- Raised yellow seat for an emergency stop button on the flat lid of a mobile robot. People reach it from the side; an arm swings on the inner side.
- Datum: the button's axis and the lid's top.
- Button: 22 mm body for panels of up to 5 mm, collar 29.5 across, ring nut 29 across behind the panel. Contacts reach 47 mm behind the panel's front, within a 43 mm circle. The lid has a 48 mm hole for them.
- Mushroom: 40 mm across, from 20 to 39 mm above its panel, pressed 5 mm. It is released by gripping and twisting.
- The lid is 2 mm thick and reachable from below.
- The arm passes 83 mm above the lid. Safety scanners stop it when anything enters the field round the parked robot.
- A hard slap of 300 N; wiped with disinfectant.
- 50 a year.

Two wishes pull against each other: nothing should catch under the mushroom from the arm's side, and fingers must get round it to twist it. So the guard is high only at the back. It rises to 48 mm there, 6 above the mushroom's underside, while the cheeks stop at 32. Pressed, the mushroom is still 5 mm above them, and the user's side is open.

At 50 a year this shape suits printing in PA12, painted yellow; a mould wouldn't pay. The seat lies 22 mm up, which puts the mushroom's top at 61, 22 under the arm. That clears the button, but not a hand on it, which needs 100 mm; even a panel level with the lid would leave only 44. So the arm can crush a hand here, and has to stand still before one gets near. That is asked of the safety controller's designer: the arm may move only while the scanners' field is on and clear, for setting up too, and the field reaches 1.2 m out from the button for a person's reach, plus 1.6 m for each second from a person's entry into it until the arm stands still, with the response of scanner, controller and relays counted in. The seat's panel is 4 mm thick, within the button's limit. A slap of 300 N shears it round the button's collar with 300 / (π × 29.5 × 4) = 0.8 MPa. Bending asks more: over the 9.25 mm from that collar to the well's wall it is 6 × 300 / (π × 29.5) × 9.25 / 4² = 11 MPa, a quarter of the 45 or so that printed PA12 bears.

Below the panel a 48 mm well gives room for nut and contacts. Two screws come up through the lid into opposite corners of the 60 mm square, so none shows outside.

The model, in CadQuery:

```python
"""Stop collar. Yellow seat of the stop button, with a guard behind the mushroom and low cheeks, over which fingers grip it."""

import cadquery as cq

STOP_WELL, STOP_PANEL, PANEL_HOLE = 48, 4, 22.3
STOP_COLLAR = (60, 22, 48, 32)  # width, height, height of the guard behind the mushroom and beside it


def drill(d, depth):
    """A hole's tool, upwards from the origin, with its drill point. The depth is at full diameter."""
    return (
        cq.Workplane("XZ")
        .polyline([(0, -0.5), (d / 2, -0.5), (d / 2, depth), (0, depth + 0.3 * d)])
        .close()
        .revolve(360, (0, 0, 0), (0, 1, 0))
    )


collar_screws = [(way * 23, way * 23) for way in (-1, 1)]

width, height, guard, cheeks = STOP_COLLAR

# Room for the mushroom, open to the front
room = (
    cq.Workplane("XY", origin=(0, -10, height))
    .box(width - 8, width + 12, guard, centered=(True, True, False))
    .edges("|Z")
    .fillet(6)
)

# Space above the cheeks, up to the slope of the guard
above_cheeks = (
    cq.Workplane("YZ", origin=(-width, 0, 0))
    .polyline([(-width, cheeks), (width / 2 - 20, cheeks), (width / 2 - 10, guard), (-width, guard)])
    .close()
    .extrude(2 * width)
    .edges(cq.selectors.NearestToPointSelector((0, width / 2 - 20, cheeks)))
    .fillet(4)
)

collar = (
    cq.Workplane("XY")
    .box(width, width, guard, centered=(True, True, False))
    .edges("|Z")
    .fillet(5)
    .cut(room)
    .cut(above_cheeks)
    .cut(cq.Workplane("XY").circle(STOP_WELL / 2).extrude(height - STOP_PANEL))
    .cut(cq.Workplane("XY").circle((PANEL_HOLE + 0.2) / 2).extrude(height + 0.5))
)
for x, y in collar_screws:
    collar = collar.cut(drill(2.3, 10).translate((x, y, 0)))

result = collar
```
